A drone's body is two flat plates 50 mm apart, with an arm clamped between them at each corner. Between neighbouring clamps, 187 mm apart, something must stop the plates from sliding and racking against each other.

- Stands upright between the plates, 86 mm from the body's centre, one on each of the four sides.
- Held by M3 screws, 8 mm long, through both plates, 54 mm either side of the brace's middle. The plates are 2 mm thick below and 1.2 mm above.
- Shear: 225 N at a rotor puts 117 N·m on its clamp, of which 82 N·m acts along each side. Over 187 mm that is 440 N, up or down.
- Two 6 mm leads pass through one brace, 3.6 mm either side of its middle and 8.6 mm below mid-height.
- As light as possible; 1,200 a year.

Shear between two plates is carried most lightly by diagonals, so the brace is a flat cross with a pad at each end. The open triangles also let the leads through below the crossing.

The bars lean 19.9 degrees, and their axes meet the screws' axes 5.5 mm short of the plates, so they bend as well as pull. The thin plates can't be counted on to keep the pads from tilting. At 440 N each screw then passes on 440 / 2 = 220 N upright and 220 × 54 / 25 = 475 N along the plate. That puts 522 N along each bar, or 22 MPa in a section of 4 by 6 mm. Where the bar leaves its pad, 4 mm in from the screw and 6.9 mm from the plate, it also bends under 475 × 6.9 − 220 × 4 = 2,400 N·mm, which is 150 MPa. The sum is 172 MPa. 6061-T6 yields at 240 MPa, so it holds with a factor of 1.4; the sheet must be T6, since the softer T4 would yield.

The screws set the thickness. They enter the pads edge-on, and 6 mm leaves 1.5 mm of metal on each side of an M3 thread. The pads are 8 mm wide and 11 mm tall, with 8 mm of thread, so a screw has at least 6 mm of engagement through either plate.

A laser cuts the cross from 6 mm sheet. Only the four end holes need drilling and tapping. Tumbling takes off the sharp edges before anodising.

CAD program (CadQuery, mm):

```python
"""Deck brace. Carries the shear between the two plates, from one root clamp to the next."""

import math
import cadquery as cq

DECK_GAP = 50  # between the plates
BRACE_SCREW = 54
BRACE_T = 6
BRACE_BAR = 4
BRACE_PAD = (8, 11)
BRACE_THREAD = 8


def four(x, y):
    return [(-x, -y), (x, -y), (x, y), (-x, y)]


def brace_blank():
    """Flat in XY: x along the deck, y up."""
    foot = DECK_GAP / 2 - BRACE_PAD[1] / 2
    blank = cq.Workplane("XY").pushPoints(four(BRACE_SCREW, foot)).rect(*BRACE_PAD).extrude(BRACE_T)
    bar = cq.Workplane("XY").rect(2 * math.hypot(BRACE_SCREW, foot), BRACE_BAR).extrude(BRACE_T)
    for side in (-1, 1):
        blank = blank.union(bar.rotate((0, 0, 0), (0, 0, 1), side * math.degrees(math.atan2(foot, BRACE_SCREW))))
    return blank.edges("|Z").fillet(0.6)


screws = [(-BRACE_SCREW, BRACE_T / 2), (BRACE_SCREW, BRACE_T / 2)]
holes = (
    cq.Workplane("XZ", origin=(0, DECK_GAP / 2, 0))
    .pushPoints(screws)
    .circle(1.5)
    .extrude(BRACE_THREAD)
    .pushPoints(screws)
    .circle(1.25)
    .extrude(BRACE_THREAD + 1)
)

brace = brace_blank().cut(holes).cut(holes.mirror("XZ"))

result = brace
```
